- Fixed centre gear of a planetary bearing that carries a track wheel. The ring turns, five planets roll between, and this gear stands still.
- Ring: 22 teeth. Planets: 7 teeth, their axes on a radius of 15, tips 15.95 across, roots 10.95 across.
- All teeth: module 2, pressure angle 30°, herringbone at 40°, 14 wide. There is no cage or side plate.
- Clearance between any two meshing gears: 0.25 at flanks and tips. The bearing is never taken apart.
- Axle: a fixed hexagonal stub, 5.5 across flats and 14 long. The gear goes on by hand and is glued.
- Load: up to 26.5 N across the axle, from the track.
- Four a robot, 8 a year.

The mates fix the tooth count: 22 - 2 x 7 = 8. With five planets, (22 + 8) / 5 = 6 is a whole number, so they space evenly.

Herringbone teeth hold the planets in place sideways without a cage, but can't be slid into mesh. The gear is therefore printed in PLA, lying flat, in its place among the planets and the ring.

Its tips stand 1.4 mm above the pitch circle and its roots lie 1.1 mm below, to suit the planets' short tips. Each outline is then drawn in by 0.125 mm, half of the 0.25 mm clearance. That makes it 18.55 mm across the tips.

The bore is a hexagon of 5.7 mm across flats, 0.1 mm clear of the stub at each face, so the shape stops it turning and the glue only keeps it on. About 3.5 mm of plastic remains between the bore's corners and the tooth roots. Both ends of the bore are chamfered to start on the stub.

The model, in CadQuery:

```python
"""Idler sun."""

import math
import cadquery as cq

LEAD_IN = 0.4
WHEEL_W = 14
MODULE, PRESSURE_ANGLE, HELIX_ANGLE = 2, 30, 40
ADDENDUM, PLANET_ADDENDUM = 1.4, 1.1  # the planets' tips are 15.95 across, and two planets come no nearer than 16.1
SUN_TEETH = 8
GEAR_GAP = 0.25  # at each flank and tip; a ring can shift 0.7 along its radius, and its rim 2.8 sideways
STUB_AF, STUB_GAP = 5.5, 0.1


def gear_outline(teeth, dedendum, addendum, grow):
    """Involute teeth, the first on +x; grow moves each flank, root and tip outward by that much."""
    alpha, pitch_r = math.radians(PRESSURE_ANGLE), MODULE * teeth / 2
    base_r = pitch_r * math.cos(alpha)
    root_r, tip_r = pitch_r - dedendum + grow, pitch_r + addendum + grow

    def half_tooth(r):
        lean = math.acos(min(base_r / r, 1))
        return math.pi / 2 / teeth + grow / base_r + math.tan(alpha) - alpha - math.tan(lean) + lean

    def spot(r, angle):
        return r * math.cos(angle), r * math.sin(angle)

    radii = (root_r, pitch_r, tip_r)
    gear = cq.Workplane("XY").moveTo(*spot(root_r, -half_tooth(root_r)))
    for k in range(teeth):
        middle, following = 2 * math.pi * k / teeth, 2 * math.pi * (k + 1) / teeth
        rising = [spot(r, middle - half_tooth(r)) for r in radii]
        falling = [spot(r, middle + half_tooth(r)) for r in reversed(radii)]
        gear = (
            gear.threePointArc(*rising[1:])
            .lineTo(*falling[0])
            .threePointArc(*falling[1:])
            .lineTo(*spot(root_r, following - half_tooth(root_r)))
        )
    return gear.close()


def herringbone(teeth, hand, dedendum, addendum, grow):
    """Two helical halves that meet on z = 0."""
    twist = hand * math.degrees(WHEEL_W * math.tan(math.radians(HELIX_ANGLE)) / (MODULE * teeth))
    outline = gear_outline(teeth, dedendum, addendum, grow)
    return outline.twistExtrude(WHEEL_W / 2, twist).mirror("XY", union=True)


socket = (
    cq.Workplane("XY")
    .polygon(6, (STUB_AF + 2 * STUB_GAP) / math.cos(math.pi / 6))
    .extrude(WHEEL_W / 2, both=True)
)
sun = herringbone(SUN_TEETH, 1, PLANET_ADDENDUM, ADDENDUM, -GEAR_GAP / 2).cut(socket)
sun = (
    sun.faces("|Z")
    .edges(cq.selectors.BoxSelector((-STUB_AF, -STUB_AF, -WHEEL_W), (STUB_AF, STUB_AF, WHEEL_W), boundingbox=True))
    .chamfer(LEAD_IN)
)

result = sun
```
